Closes the cell bay in a toy robot's sloping back. Only a tool may open it, and its screw must stay with it. X forward, Z up, from the robot's middle at floor level; mm.

- Recess: 1.8 deep, walls flared 15°, in a face at x −14.16, z 30.1 that leans forward 12.6°. Its outline wraps radii of 6.55 at y ±6.55 and 1.7 at y ±13.7 (4.85 lower); an ear joins it, wrapped round radii of 3.4 at y ±3.28 and on the middle (8.0 higher).
- Windows below it: y 0 and ±12.1, 5.6 and 3.4 wide, z 22.3 to 24.0, bearing face x −13.8.
- Behind the recess: the cells' common mouth, open to x −10.6, round radii of 6.2 at y ±6.55 and 1.35 at y ±13.7 (4.85 lower); a pocket round the screw, 5.6 across, floor at x −9.8.
- Screw: M2 × 8, last 3 threaded, waist 1.4, head 4. Its insert starts at x −6.2, z 37.9.
- Two cell stacks at y ±6.55, z 30.1, ending at x −10.7.
- Spring plate: 2.6 × 6.8, back at x −11.48, two 1.3 holes 4.2 apart.
- Load: 9.6 g of cells in an 850 mm fall.
- 200,000 yearly.

One screw and three hooks close the door, so only one fastener has to be kept captive. ABS, injection moulded, gives hooks with some spring and studs that can be heat-staked over the contact spring.

The plate fills the recess at 1.8 mm, with 0.1 mm round its edge. The hooks are 1.4 mm thick and reach 1.2 mm below it into the windows.

The screw passes a 1.7 mm hole in a 1.5 mm floor. Its M2 thread is wound through once, and then the waist floats 3.5 mm. It leaves the insert after 2.9 mm, so it comes free before it has to lift the door.

In a fall the cells carry 0.0096 × 9.81 × 0.85 = 0.08 J. Four pips stand 0.3 mm behind them and stop them before they flatten the spring, which has 0.78 mm behind the cells. A rib across the door leads that blow to the hooks.

CAD program (CadQuery, mm):

```python
"""Cell door. Four pips catch the cells in a fall, before the spring is bent flat; a rib leads the blow to the hooks. Before staking its two studs are straight."""

from math import acos, atan2, copysign, cos, degrees, hypot, radians, sin, tan
import cadquery as cq

SIDES = (-1, 1)  # right, left
RIB = 0.9
DRAFT = 1.0
CORE_DRAFT = 0.6
EDGE_R = 1.8
TORSO_ROWS = [(20.0, 12.3, 14.6), (23.9, 13.7, 17.2), (41.3, 9.8, 11.6)]
CHEST_SLOPE = atan2(TORSO_ROWS[1][1] - TORSO_ROWS[2][1], TORSO_ROWS[2][0] - TORSO_ROWS[1][0])
CELL_X = -10.7
WELL_Y = 6.55
WELL_Z = 30.1
LINK_T = 0.1
LINK_R = 0.6
LINK_PLATE = (2.6, 6.8)
LINK_ROOT = 1.5
LINK_FINGER = 4.2
LINK_RISE = 3
LINK_RAMP, LINK_CLIMB = 0.8, 25  # from a finger's knee up to its crest
DOOR_T = 1.8
DOOR_R = 6.45
DOOR_BEVEL = 15
DOOR_EAR_R = 3.3
DOOR_CORNER_Y, DOOR_CORNER_R, DOOR_RIB_Z, DOOR_STUD_D, DOOR_STUD_PITCH = 13.7, 1.6, 26.2, 1.2, 4.2
HOOKS, HOOK_X, HOOK_DEPTH, HOOK_T = [(-12.1, 3.0), (0, 5.2), (12.1, 3.0)], -13.8, 1.0, 1.4  # y and width of each
HOOK_Z = WELL_Z - DOOR_R * cos(CHEST_SLOPE)
CELL_STOP, CELL_STOP_D, CELL_STOP_GAP = (2.7, 3.1), 1.6, 0.3  # from the cell's axis: one toward the screw, one toward a hook
DOOR_SCREW_Z, DOOR_SEAT_X, EAR_X, EAR_BOSS_D, EAR_HOLE = 37.9, -11.3, -9.8, 4.9, 1.7


def toward(start, length, angle):
    return start[0] + length * cos(radians(angle)), start[1] + length * sin(radians(angle))


LINK_BENDS = [(LINK_ROOT, LINK_R + LINK_T)]
LINK_BENDS.append(toward(LINK_BENDS[0], LINK_FINGER, LINK_RISE))
LINK_BENDS.append(toward(toward(LINK_BENDS[1], 2 * LINK_R + LINK_T, LINK_CLIMB - 90), LINK_RAMP, LINK_CLIMB))
LINK_X = CELL_X - LINK_BENDS[2][1] - LINK_R - LINK_T


def chest_x(z):
    low, depth, _ = TORSO_ROWS[1]
    return depth + EDGE_R / cos(CHEST_SLOPE) - (z - low) * tan(CHEST_SLOPE)


def rod(start, end, d, end_d=None):
    """A round bar from point to point, tapered if it has a second diameter."""
    way = cq.Vector(*end) - cq.Vector(*start)
    if end_d in (None, d):
        return cq.Solid.makeCylinder(d / 2, way.Length, cq.Vector(*start), way)
    return cq.Solid.makeCone(d / 2, end_d / 2, way.Length, cq.Vector(*start), way)


def post(at, x0, x1, d, draft=CORE_DRAFT):
    """A boss or core pin along X that has d at x0 and grows by its draft toward x1."""
    return rod((x0, *at), (x1, *at), d, d + 2 * abs(x1 - x0) * tan(radians(draft)))


def pad(z, width, height, depth=3.5):
    """A block behind the link that grows by its draft toward the plate."""
    more = 2 * depth * tan(radians(DRAFT))
    return (
        cq.Workplane("YZ", origin=(LINK_X, 0, z))
        .rect(width, height)
        .workplane(offset=-depth)
        .rect(width + more, height + more)
        .loft(ruled=True)
    )


def hull(plane, circles):
    """The outline that a band takes round (centre, radius) circles, listed anticlockwise."""
    pairs = list(zip(circles, circles[1:] + circles[:1]))
    ways = [degrees(atan2(b[1] - a[1], b[0] - a[0]) - acos((ra - rb) / hypot(b[0] - a[0], b[1] - a[1]))) for (a, ra), (b, rb) in pairs]
    outline = plane
    for k, (a, ra) in enumerate(circles):
        wrap = (ways[k] - ways[k - 1]) % 360
        start, middle, end = (toward(a, ra, ways[k] - wrap * f) for f in (1, 0.5, 0))
        outline = outline.lineTo(*start) if k else outline.moveTo(*start)
        outline = outline.threePointArc(middle, end)
    return outline.close()


def back_plane():
    """The torso's back at the wells, looking outward."""
    return cq.Plane(
        origin=(-chest_x(WELL_Z), 0, WELL_Z),
        xDir=(0, -1, 0),
        normal=(-cos(CHEST_SLOPE), 0, sin(CHEST_SLOPE)),
    )


def door_outline(radius):
    """Round both wells and out to the lower corners; the wells' axes lie on the first axis."""
    corner, up = DOOR_CORNER_R + radius - DOOR_R, DOOR_CORNER_R - DOOR_R
    return [((WELL_Y, 0), radius), ((-WELL_Y, 0), radius), ((-DOOR_CORNER_Y, up), corner), ((DOOR_CORNER_Y, up), corner)]


def ear_outline(radius):
    """From between the wells up round the screw."""
    ear = (DOOR_SCREW_Z - WELL_Z) / cos(CHEST_SLOPE)
    return [(at, radius) for at in ((0, ear), (-WELL_Y / 2, 0), (WELL_Y / 2, 0))]


def door_plate():
    """The door's bevelled plate."""
    bevel = DOOR_T * tan(radians(DOOR_BEVEL))

    def bevelled(outline, radius):
        outer = hull(cq.Workplane(back_plane()), outline(radius))
        return hull(outer.workplane(offset=-DOOR_T), outline(radius - bevel)).loft(ruled=True)

    return bevelled(door_outline, DOOR_R).union(bevelled(ear_outline, DOOR_EAR_R))


def wells():
    return [(side * WELL_Y, WELL_Z) for side in SIDES]


def link_studs():
    return [(0, WELL_Z + side * DOOR_STUD_PITCH / 2) for side in SIDES]


staked = True

head_d, head_h, screw, stop_x = 2.0, 0.45, (0, DOOR_SCREW_Z), CELL_X - CELL_STOP_GAP
pads = (
    pad(WELL_Z, LINK_PLATE[0], LINK_PLATE[1] + 2)
    .union(pad(DOOR_RIB_Z, 2 * DOOR_CORNER_Y, RIB + 0.2))
    .union(post(screw, EAR_X, EAR_X - 3, EAR_BOSS_D))
)
for y, z in wells():
    for way in SIDES:
        at = (y + way * copysign(CELL_STOP[0], y), z - way * CELL_STOP[1])
        pads = pads.union(post(at, stop_x, stop_x - 4, CELL_STOP_D))
# the pads end halfway through the plate
pads = pads.cut(cq.Workplane(back_plane()).workplane(offset=-DOOR_T / 2).rect(60, 60).extrude(20))

door = door_plate().union(pads)
face, low = HOOK_X + 0.05, HOOK_Z - HOOK_DEPTH
for y, width in HOOKS:
    hook = (
        cq.Workplane("XZ", origin=(0, y, 0))
        .polyline([
            (face - 0.7, HOOK_Z + 0.1),
            (face, HOOK_Z + 0.1),
            (face, low + 0.1),
            (face + 0.3, low - 0.2),
            (face + HOOK_T, low - 0.2),
            (face + HOOK_T, DOOR_RIB_Z),
            (face - 0.7, DOOR_RIB_Z),
        ])
        .close()
        .extrude(width / 2, both=True)
    )
    door = door.union(hook)
door = door.cut(post(screw, DOOR_SEAT_X, DOOR_SEAT_X - 3, 4.2))
door = door.cut(rod((EAR_X, *screw), (DOOR_SEAT_X, *screw), EAR_HOLE))
for at in link_studs():
    proud = 0 if staked else head_h * (head_d / DOOR_STUD_D) ** 2
    door = door.union(rod((LINK_X, *at), (LINK_X + LINK_T + proud, *at), DOOR_STUD_D))
    if staked:
        door = door.union(rod((LINK_X + LINK_T, *at), (LINK_X + LINK_T + head_h, *at), head_d))

result = door
```
